- One of the two contacts on a cart's nose that touch a charging dock. Upper and lower are to be the same piece.
- It lies flush in a 12 mm insulating board, which is cut to suit it.
- Datum: the bar's middle. The other bar's middle is 31 mm away and of opposite polarity.
- The dock's sprung contact is 15 mm wide and 10 mm high. It lands up to 40 mm to either side and 7 mm up or down, and wipes across the face.
- Two M5 countersunk screws hold it, 55 mm to each side and 4.5 mm off the middle, away from the other bar; one of them also clamps the cable's connection to the back.
- The board's own screw heads begin 70 mm to each side.
- 25 A at 48 V. 200 a year.

The dock's contact can reach 47.5 mm sideways and 12 mm up or down. A bar of 132 x 28 mm covers that: it reaches 14 mm in height, leaves 3 mm to the other bar, and ends 4 mm short of the board's screw heads.

Copper carries 25 A through 28 x 5 = 140 mm² with no heating to speak of, and stays a good contact where it is wiped.

The screws must not catch the dock's contact, so both holes are countersunk to 11.2 mm from the front. The heads' inner edges lie 49 mm from the middle, just outside the wiped field. At 5 mm thick, 2 mm of plain hole is left under each 2.85 mm countersink.

The holes mirror about the middle, so the same bar turned half round serves as the other pole. It is cut by laser from plate, then drilled and countersunk; corners are rounded to 4 mm.

The model, in FreeCAD:

```python
"""Charging bar, about the middle of its back; the face that the dock wipes is z = 5, and the other bar lies toward -y."""

import FreeCAD as App
import Part
from FreeCAD import Vector

Z = Vector(0, 0, 1)
SIDES = (-1, 1)  # to either side of a middle
CLEAR = {3: 3.4, 4: 4.5, 5: 5.5, 6: 6.6, 8: 9, 10: 11, 12: 13.5}  # ISO 273 medium
SINK = {3: 6.8, 4: 9, 5: 11.2}  # for ISO 10642 heads

BAR_L, BAR_W, BAR_T, BAR_PITCH = 132, 28, 5, 31
BAR_SCREW_Y = 55
BAR_SCREW_Z = 20
BAR_R = 4


def holes(shape, places, way, d, depth, sink=0):
    """Holes from the places along the way; sink is the diameter of a 90 degree countersink."""
    for p in places:
        shape = shape.cut(Part.makeCylinder(d / 2, depth, p, way))
        if sink:
            shape = shape.cut(Part.makeCone(sink / 2, d / 2, (sink - d) / 2, p, way))
    return shape


BAR_HOLES = [Vector(i * BAR_SCREW_Y, BAR_SCREW_Z - BAR_PITCH / 2, BAR_T) for i in SIDES]

bar = Part.makeBox(BAR_L, BAR_W, BAR_T, Vector(-BAR_L / 2, -BAR_W / 2, 0))
bar = bar.makeFillet(BAR_R, [e for e in bar.Edges if abs(e.CenterOfMass.z - BAR_T / 2) < 0.01])
bar = holes(bar, BAR_HOLES, Z * -1, CLEAR[5], BAR_T, SINK[5])

result = bar
Part.show(result)
```
